A 2.2 kW compressor motor needs a housing that grips its stator, carries a bearing shield at each end and stands on a tank saddle, 90 mm below the shaft axis. Measured back from the front joint face, the shields meet it at 0 and 170 mm, each with a 139.96 mm spigot 4 mm long and three M5 bolts on a 79.5 mm radius; the 140.25 mm steel core lies from 24 to 112 mm; M8 saddle bolts, 140 mm apart across, stand at 16 mm and at 116, 141 or 156 mm; and an electrical box sits 74.5 mm above the axis, with M4 screws 30 mm either side at 10 and 70 mm, two for its terminal block 9 mm either side at 47 mm and one for the earth 16 mm to the right, seen from the front, at 88 mm, and takes leads from both ends of the core through a grommet 12 mm to the left at 16 mm. Belts pull 600 N sideways, 98.5 mm ahead of the front bolts, a fan blows air along the outside to carry off some 500 W, the weight limit is 3 kg, and we build 50,000 a year.

Feet, fins, bolt ribs and the deck for the box can all run lengthways, so one 6063-T6 extrusion gives them all; it is then sawn, bored, drilled and tapped. It holds about 0.5 litre of metal: 1.3 kg in aluminium, but 3.6 kg in cast iron, over the limit.

The wall is 3 mm round the core. Its 26 fins stand 7.5 mm out into the air stream and are 2.2 mm thick at the tip.

The bore is 140 mm, 0.25 mm smaller than the core. At 200 °C it grows by 140 × 23.4×10⁻⁶ × 180 = 0.59 mm, so the core drops in, down to a 138 mm land that sets its place. A groove 8 mm wide in the bore takes the rear leads past the core.

Eight 10 mm foot holes serve all three bolt spacings. The deck is 4 mm thick where the four outer box screws bite.

CAD program (CadQuery, mm):

```python
"""Frame.

The solid's origin is on the shaft axis at the front joint face: z runs back, y up and x to the left, seen from the front.
The box's holes are listed with x to the right and y back; AXIS_H and DECK_Z are heights above the soles of the feet.
"""

import cadquery as cq

AXIS_H, FRAME_L, TUBE_R, BORE, BORE_CHAMFER = 90, 170, 73, 140, 0.5
FOOT_SPAN, FOOT_HOLE, FIRST_HOLE, HOLE_STEPS = 140, 10, 16, (0, 100, 125, 140)
FOOT_EDGE, FOOT_HEEL, FOOT_TOP, LIP = 83.5, 54, 7.5, 4
LEG_TOP, LEG_VOID = [(56.5, FOOT_TOP, 1.5), (50.7, 39), (36, 29.7)], [(53.5, 11, 0.8), (48.3, 39), (39.5, 29.7)]  # walls of 2.3 to 3.6
FIN_R, FIN_ROOT, FIN_TIP = 80.5, 2.4, 2.2
FIN_ANGLES = [51.5, 41, *(18 - 6.5 * k for k in range(9)), -71.5, -78]
BOLT_R, BOLT_START, RIB_R, RIB_ROOT, RIB_TIP, BOLT_THREAD = 79.5, 30, 84, 11, 8, 12
BOLT_ANGLES = [BOLT_START + 120 * k for k in range(3)]
DECK_Z, DECK_W, DECK_EDGE, DECK_NECK = 164.5, 76, 3, 52
DECK_T = 4  # thicker where the floor screws bite
FLOOR_SCREWS = [(x, y) for x in (-30, 30) for y in (10, 70)]
LEAD_X, LEAD_Y, LEAD_HOLE, EARTH_AT = -12, 16, 22, (16, 88)
LAND_D, FRONT_SEAT = 138, 6  # the bore as extruded stays as a stop for the stator
DUCT_W, DUCT_DEEP, DUCT_ANGLE = 8, 3.5, 76  # a groove in the bore takes the switch leads past the stator
CORE_Y = 24
BLOCK_Y = 47
STUD_PITCH = 18
BLOCK_SCREWS = [(x, BLOCK_Y) for x in (-STUD_PITCH / 2, STUD_PITCH / 2)]


def outline(corners):
    sketch = cq.Sketch().polygon([c[:2] for c in [*corners, corners[0]]])
    for u, v, radius in [c for c in corners if len(c) == 3]:
        sketch = sketch.reset().vertices(cq.selectors.NearestToPointSelector((u, v, 0))).fillet(radius)
    return sketch.reset()


def profile(corners):
    """The outline extruded over the length of the frame."""
    return cq.Workplane("XY").placeSketch(outline(corners)).extrude(FRAME_L)


def turned(corners):
    return cq.Workplane("XZ").polyline(corners).close().revolve(360, (0, 0, 0), (0, 1, 0))


def tapped(d, core, depth):
    """A blind thread along z, with the drilled hole that runs on beyond it."""
    return turned([(0, 0), (d / 2, 0), (d / 2, depth), (core / 2, depth), (core / 2, depth + 2.5), (0, depth + 2.5 + 0.3 * core)])


def symmetric(half):
    """The whole outline from its upper half."""
    return [(u, -v, *radius) for u, v, *radius in half] + half[::-1]


def about_axis(body, angle):
    return body.rotate((0, 0, 0), (0, 0, 1), angle)


def frame_body():
    foot = [(FOOT_HEEL, LIP), (FOOT_HEEL, 0), (FOOT_HEEL + LIP, 0), (FOOT_HEEL + LIP, LIP, 0.5), (FOOT_EDGE - LIP, LIP, 0.5),
            (FOOT_EDGE - LIP, 0), (FOOT_EDGE, 0), (FOOT_EDGE, FOOT_TOP, 3)]
    deck = [(0, DECK_Z), (DECK_W / 2, DECK_Z, 0.5), (DECK_W / 2, DECK_Z - DECK_EDGE, 0.5), (DECK_W / 2 - 5, DECK_Z - DECK_T),
            (DECK_NECK / 2, DECK_Z - DECK_T, 1), (DECK_NECK / 2, AXIS_H), (0, AXIS_H)]
    body = profile(foot + LEG_TOP).cut(profile(LEG_VOID)).union(profile(deck)).translate((0, -AXIS_H, 0))
    fin = profile(symmetric([(TUBE_R - 1, FIN_ROOT / 2), (FIN_R, FIN_TIP / 2, 1)]))
    for angle in FIN_ANGLES:
        body = body.union(about_axis(fin, angle))
    body = body.mirror("YZ", union=True)
    body = body.union(cq.Workplane("XY").circle(TUBE_R).extrude(FRAME_L))
    rib = profile(symmetric([(TUBE_R - 2, RIB_ROOT / 2), (RIB_R, RIB_TIP / 2, 1)]))
    for angle in BOLT_ANGLES:
        body = body.union(about_axis(rib, angle))
    body = body.cut(cq.Workplane("XY").circle(LAND_D / 2).extrude(FRAME_L))
    duct = (
        cq.Workplane("XY")
        .box(DUCT_W, DUCT_W, FRAME_L, centered=(False, True, False))
        .edges("|Z")
        .fillet(1.5)
        .translate((BORE / 2 + DUCT_DEEP - DUCT_W, 0, 0))
    )
    return body.cut(about_axis(duct, DUCT_ANGLE))


SEATS = [(BORE, FRONT_SEAT), (LAND_D, FRONT_SEAT + 4), (LAND_D, CORE_Y - 1), (BORE, CORE_Y)]

mouth = BORE / 2 + BORE_CHAMFER
frame = frame_body()
for seat in ([(mouth, 0), (BORE / 2, BORE_CHAMFER), *[(d / 2, y) for d, y in SEATS[:2]]],
             [*[(d / 2, y) for d, y in SEATS[2:]], (BORE / 2, FRAME_L - BORE_CHAMFER), (mouth, FRAME_L)]):
    frame = frame.cut(turned([(0, seat[0][1]), *seat, (0, seat[-1][1])]))

bolt = tapped(5, 4.2, BOLT_THREAD).translate((BOLT_R, 0, 0))  # M5
for angle in BOLT_ANGLES:
    hole = about_axis(bolt, angle)
    frame = frame.cut(hole).cut(hole.mirror("XY", (0, 0, FRAME_L / 2)))

frame = frame.cut(
    cq.Workplane("XZ", origin=(0, -AXIS_H, 0))
    .pushPoints([(side * FOOT_SPAN / 2, FIRST_HOLE + step) for side in (-1, 1) for step in HOLE_STEPS])
    .circle(FOOT_HOLE / 2)
    .extrude(-FOOT_TOP)
)

deck = cq.Workplane("XZ", origin=(0, DECK_Z - AXIS_H, 0))
frame = frame.cut(deck.pushPoints([(-LEAD_X, LEAD_Y)]).circle(LEAD_HOLE / 2).extrude(12))
deck = cq.Workplane("XZ", origin=(0, DECK_Z - AXIS_H, 0))
frame = frame.cut(deck.pushPoints([(-x, y) for x, y in [*BLOCK_SCREWS, EARTH_AT]]).circle(2).extrude(12))  # M4
deck = cq.Workplane("XZ", origin=(0, DECK_Z - AXIS_H, 0))
frame = frame.cut(deck.pushPoints(FLOOR_SCREWS).circle(2).extrude(DECK_T))  # M4

result = frame
```
